Seven ribs inside the base of a coil turnstile lead the slewing ring's load out to a drum. This one also carries the gear's automatic lubricator. Radii are from the slewing axis, heights from the top of the floor plate.
- Floor plate and lid are 430 apart. The drum's inside radius is 690, with weld seams round its top and bottom corners.
- The ring's race lies overhead at radius 450. The floor plate has an opening of radius 440.
- All seven ribs have the same 50 mm hole for cables, at radius 550, height 70. In this one it stays empty.
- Load on the worst rib: 4 × 112 kN m / (7 × 0.9 m) = 71 kN from tipping, plus 22 kN of weight with two arms full.
- The lubricator, 75 across and 120 long, stands out from one face at radius 560, height 260. A grease hose fitting leaves the opposite face. Both have G1/4 stubs 9 long.
- Greasy, dusty space. Ten needed yearly.

A flat plate on edge does both jobs. It is plasma cut from 20 mm S235, 430 high, and runs from radius 450, right under the race, to the drum. It ends 10 short of the opening in the floor plate, so its whole foot can be welded.

The weakest upright section passes through a 50 mm hole low down and the lubricator's thread. There the shear is 93,000 / ((430 − 50 − 13) × 20) = 13 N/mm², which is little for this steel.

The lubricator needs no bracket or pipe. One G1/4 thread goes right through the rib: the lubricator screws in from one side and the hose fitting from the other. Their stubs take 9 + 9 = 18 of the 20 mm, so they don't meet, and grease passes straight across. The thread is cut before the rib is welded in.

The two outer corners are cut off by 20 to clear the drum's seams.

The model, in FreeCAD:

```python
"""Lubricator rib. One G1/4 thread takes the lubricator on one side and the hose fitting on the other."""

import FreeCAD as App
import Part
from FreeCAD import Vector

PLATE_T = 40
DRUM_R, DRUM_T = 710, 20
DRUM_IN = DRUM_R - DRUM_T
TOP_Z = 470
DRUM_H = TOP_Z - PLATE_T
RIB_R = 450
RIB_T = 20
RIB_SNIPE = 20
PASS_D, PASS_R, PASS_Z = 50, 550, 110  # cable holes in the ribs
LUBE_R = 560
LUBE_Z = 300
G14 = (13.16, 1.337)

LUBE_SEAT = Vector(LUBE_R, RIB_T / 2, LUBE_Z - PLATE_T)


def make_rib():
    x_out = DRUM_IN - 0.1
    y = -RIB_T / 2
    outline = Part.makePolygon([
        Vector(RIB_R, y, 0),
        Vector(x_out - RIB_SNIPE, y, 0),
        Vector(x_out, y, RIB_SNIPE),  # clears the drum's seams
        Vector(x_out, y, DRUM_H - RIB_SNIPE),
        Vector(x_out - RIB_SNIPE, y, DRUM_H),
        Vector(RIB_R, y, DRUM_H),
        Vector(RIB_R, y, 0),
    ])
    rib = Part.Face(outline).extrude(Vector(0, RIB_T, 0))
    hole = Part.makeCylinder(PASS_D / 2, RIB_T, Vector(PASS_R, y, PASS_Z - PLATE_T), Vector(0, 1, 0))
    return rib.cut(hole)


rib = make_rib()
rib = rib.cut(Part.makeCylinder(G14[0] / 2, RIB_T, LUBE_SEAT, Vector(0, -1, 0)))

result = rib
Part.show(result)
```
